- Needed: 100 a year, for the top of an indoor robot's frame. It ties four uprights to the fixed sleeve of a lifting mast and stops the mast at full height.
- Datum: x on the robot's centre line, y from the wheel axle to the rear; mm. All neighbours below meet its underside, unless noted.
- Uprights, 20 square, M5: (±130,5), (±130,180).
- Fixed sleeve, M6: (±89,28), (±89,125).
- Moving sleeve, 140 × 120, passes through, centred at (0,90). A felt wiper 156 × 136 sits round it on top.
- Rubber stops with M4 studs: (±82,90). Each may be pushed up with 950 N if the lift overruns.
- Rear cover brackets, M4 screws from below: (±24,221). Level with the plate's underside the cover's inside is at y 235; above that it leans forward at 45°.
- A filler piece on top, held by M4 screws from below: (±50,8).

The overrun decides the thickness. Each stop pushes between two sleeve screws, 62 mm from one and 35 from the other: 950 × 62 × 35/97 = 21,300 Nmm. The plate is 72 mm wide there, less a 4 mm thread, so at 4 mm thick it sees about 117 N/mm². 5052-H32 yields at 160 or more. Steel would be stronger, but its weight would sit high on a narrow robot.

The plate is flat, so it is laser-cut, and the threads are tapped in a jig. The opening is 144 × 124 mm, which leaves 2 mm round the moving sleeve and a ledge for the felt. The outline covers the uprights with 4 mm to spare at the sides and ends level with their front face. A tongue 76 mm wide runs back to y 230 for the two cover brackets; its upper edge stops 1 mm short of the sloping cover. Stops and brackets screw into the plate itself; the other screws pass through clearance holes.

CAD program (CadQuery, mm):

```python
"""Tie plate."""

import cadquery as cq

SIDES = (1, -1)
CLEAR = {2: 2.4, 3: 3.4, 4: 4.5, 5: 5.5, 6: 6.6, 8: 9}  # ISO 273 medium
WALL = 3
HALF_L = 240
FILLER_BOSS = (50, 8)
PLATE_T = 4
UPRIGHT, UPRIGHT_X, UPRIGHT_Y = 20, 130, (5, 180)
DECK_Y = (-156, 193)
BRACKET_HOLE = 16
MIDDLE_W = 140
MAST_Y = 90
MIDDLE_D = 120
FIXED_PORTS = [(89, -62), (89, 35)]
GUIDE_H = 24


def pair(x, y):
    return [(s * x, y) for s in SIDES]


def mirrored(half):
    """A whole outline from its +x half."""
    return half + [(-x, y) for x, y in half[::-1]]


TIE_BRACKETS = pair(24, HALF_L - WALL)
UPRIGHTS = [p for y in UPRIGHT_Y for p in pair(UPRIGHT_X, y)]


def foot_screws(brackets):
    return [(x, y - BRACKET_HOLE) for x, y in brackets]


FRONT_PLATE_Y = UPRIGHT_Y[0] - UPRIGHT / 2


def make_tie_plate():
    half, front, back = UPRIGHT_X + UPRIGHT / 2 + 4, FRONT_PLATE_Y, DECK_Y[1]
    middle = (
        cq.Workplane("XY", origin=(0, MAST_Y, 0))
        .rect(MIDDLE_W + 4, MIDDLE_D + 4)
        .extrude(PLATE_T)
        .edges("|Z")
        .fillet(4)
    )
    plate = (
        cq.Workplane("XY")
        .polyline(mirrored([(half, front), (half, back), (38, back), (38, HALF_L - 10)]))
        .close()
        .extrude(PLATE_T)
        .edges("|Z")
        .fillet(5)
        .cut(middle)
    )
    return (
        plate.copyWorkplane(cq.Workplane("XY", origin=(0, 0, PLATE_T)))
        .pushPoints(UPRIGHTS)
        .hole(CLEAR[5])
        .pushPoints([p for x, y in FIXED_PORTS for p in pair(x, MAST_Y + y)])
        .hole(CLEAR[6])
        .pushPoints(pair((MIDDLE_W + GUIDE_H) / 2, MAST_Y) + foot_screws(TIE_BRACKETS))
        .hole(4)
        .pushPoints(pair(*FILLER_BOSS))
        .hole(CLEAR[4])
    )


result = make_tie_plate()
```
